The robot's main cables rise through the middle of its turning column, past an oil-filled gearbox. This tube keeps oil and cables apart. It is fixed to the gearbox's output, which stands still while the column turns round it at 105°/s.

Datum is the output's lower face, heights upward:
- Output: 101 mm bore, 46 mm long; four M6 threads, 14 mm deep, on a 122 mm circle.
- Gearbox input, from 75 to 127 mm: 104 mm bore, turning at 900 rpm.
- Shaft seal 100 × 120 × 12 in the column, from 149 to 161 mm.
- Column deck at 183 mm; the tube must end above it, so that no cable touches the turning edge.

Below the face there is a 148 mm hole. A plastic liner of 90.1 mm presses 120 mm deep into the top end. We build 600 robots a year.

Seal and liner settle the wall: 100 mm outside and 90 inside. That leaves 2 mm all round to the spinning input.

A flange 140 mm across and 8 mm thick bolts under the output with four M6 screws. Above it an 18 mm collar of 100.9 mm centres the tube in the 101 mm bore. A groove in the collar, 3 mm wide and 97.8 mm across, takes a 2 mm O-ring, which stops oil from creeping down past the tube.

The tube is 195 mm long in all, so it ends 4 mm above the deck. Its top has a 15° cone 11 mm long, which leads the seal's lip on without cutting it.

C45 turns well from hollow bar and takes induction hardening. Only the last 50 mm are hardened and plunge-ground, because only the lip's track wears; the rest is blackened.

CAD program (FreeCAD, mm):

```python
"""A1 cable tube. z = 0 is the underside of its flange, 8 mm below the output's lower face."""

import math
import FreeCAD as App
import Part
from FreeCAD import Vector

TUBE_PCD = 122
THREAD = {6: (1, 6.6, 10, 5)}
edge = 1
long = 11
deep = round(long * math.tan(math.radians(15)), 2)


def turned(profile):
    """A solid of revolution about z from corners (radius, z)."""
    points = [Vector(r, 0, z) for r, z in profile]
    face = Part.Face(Part.makePolygon(points + points[:1]))
    return face.revolve(Vector(0, 0, 0), Vector(0, 0, 1), 360)


def around(pcd, n, z=0, first=0.5):
    """Places on a bolt circle; the first lies that share of a pitch from x."""
    angles = [2 * math.pi * (k + first) / n for k in range(n)]
    return [Vector(pcd / 2 * math.cos(a), pcd / 2 * math.sin(a), z) for a in angles]


A1_TUBE = [
    # flange
    (140 / 2 - edge, 0),
    (140 / 2, edge),
    (140 / 2, 8 - edge),
    (140 / 2 - edge, 8),
    # collar and its groove
    (100.9 / 2, 8),
    (100.9 / 2, 14),
    (97.8 / 2, 14),
    (97.8 / 2, 17),
    (100.9 / 2, 17),
    (100.9 / 2, 26),
    # tube with its lead
    (100 / 2, 26),
    (100 / 2, 195 - long),
    (100 / 2 - deep, 195),
    # bore
    (90 / 2 + edge, 195),
    (90 / 2, 195 - edge),
    (90 / 2, edge),
    (90 / 2 + edge, 0),
]

piece = turned(A1_TUBE)
work = [Part.makeCylinder(THREAD[6][1] / 2, 8 + 1, at) for at in around(TUBE_PCD, 4)]

result = piece.cut(work)
Part.show(result)
```
